Background: the motor in a pipe crawler's spray drum is plugged in from behind. This part closes that opening and carries the service socket.

- It lies on a flat ring, 92 outside and 68 inside.
- Six M3 threads in the ring, on an 80 mm circle, every 60°.
- Service socket in the middle: M16 × 1.5, with only 6 mm of thread behind its flange; its lock nut is 2.8 thick.
- Hosed down, IP65, sealed to the ring with flange sealant.
- Taken off by hand for service.
- Needed: 20 a year.

A flat disc does the job, cut by laser from 5052 sheet with all its holes in one go.

The socket decides the thickness. Its thread is 6 mm long and the nut takes 2.8, so at most 3.2 is left for the sheet. At 2 mm the nut gets its full thread, with 1.2 to spare.

The disc is 88 across, 2 mm inside the ring's edge all round, so it does not catch. Six 3.4 mm holes on the 80 mm circle put a screw every 40 mm, close enough to press the sealant evenly. The middle hole is 16.25, a quarter millimetre over the socket's thread. Edges are tumbled, as hands meet them.

The part in build123d (millimetres):

```python
"""Rear cover."""

import math
from collections import namedtuple
from build123d import *

REAR_COVER_D, REAR_COVER_T, REAR_COVER_PCD = 88, 2, 80
CLEAR = {3: 3.4, 4: 4.5, 5: 5.5, 6: 6.6, 8: 9}
SINK = {3: 6.9, 4: 9.2, 5: 11.4, 6: 13.6}  # for ISO 10642 heads
PANEL_PLAY = 0.25
GLAND_NUT = (16, 19, 2.8)
Z = Vector(0, 0, 1)
LOW = (Align.CENTER, Align.CENTER, Align.MIN)


def polar(r, angle, z=0):
    return Vector(r * math.cos(math.radians(angle)), r * math.sin(math.radians(angle)), z)


def frame(origin, z_dir, x_dir=None):
    return Plane(origin=origin, x_dir=x_dir, z_dir=z_dir).location


def outline(points, plane=Plane.XY):
    """A polygon. A third number at a corner chamfers it, or rounds it if negative."""
    with BuildSketch(plane) as sketch:
        with BuildLine():
            Polyline(*[p[:2] for p in points], close=True)
        make_face()
        for u, v, size in (p for p in points if len(p) > 2):
            corner = sketch.vertices().sort_by_distance((u, v, 0))[0]
            chamfer(corner, size) if size > 0 else fillet(corner, -size)
    return sketch.sketch


def half_section(points):
    """The (radius, z) outline of a turned piece."""
    return outline(points, Plane.XZ)


Hole = namedtuple("Hole", "at way d depth kind pitch sink ream")


def holes(points, way, d, depth, kind="through", pitch=0, sink=0, ream=False):
    return [Hole(Vector(p), Vector(way), d, depth, kind, pitch, sink, ream) for p in points]


def clearance(points, way, size, depth, sunk=False):
    return holes(points, way, CLEAR[size], depth, sink=SINK[size] * sunk)


def ring_of(diameter, angles, z):
    return [polar(diameter / 2, a, z) for a in angles]


def drill_of(hole):
    """Diameter of the hole's drill, and the depth of its full diameter."""
    if hole.pitch:
        return round((hole.d - hole.pitch) * 10 + 0.01) / 10, hole.depth + 1.6 * hole.pitch * (hole.kind != "through")
    if hole.ream:
        return round(round(hole.d, 1) - (0.25 if hole.d > 13 else 0.2), 2), hole.depth + 0.6 * (hole.kind == "blind")
    return hole.d, hole.depth


def drill(table):
    """Cuts a table of holes from the piece being built."""
    cutters = []
    for hole in table:
        r, (d, deep) = hole.d / 2, drill_of(hole)
        mouth = [(hole.sink / 2, 0), (r, hole.sink / 2 - r)] if hole.sink else [(r, 0)]
        end = [(0, hole.depth)]
        if hole.kind != "through":
            end = [(d / 2, hole.depth), (d / 2, deep)] * (d < hole.d) + [(0, deep + 0.3 * d * (hole.kind == "blind"))]
        section = half_section([(0, 0), *mouth, (r, hole.depth), *end]).face()
        cutters.append(Solid.revolve(section, 360, Axis.Z).moved(frame(hole.at, hole.way)))
    add(cutters, mode=Mode.SUBTRACT)


REAR_COVER_ANGLES = range(0, 360, 60)
REAR_COVER_SCREWS = clearance(ring_of(REAR_COVER_PCD, REAR_COVER_ANGLES, 0), Z, 3, REAR_COVER_T)

with BuildPart() as cover:
    Cylinder(REAR_COVER_D / 2, REAR_COVER_T, align=LOW)
    drill(REAR_COVER_SCREWS + holes([(0, 0, 0)], Z, GLAND_NUT[0] + PANEL_PLAY, REAR_COVER_T))

result = cover.part
```
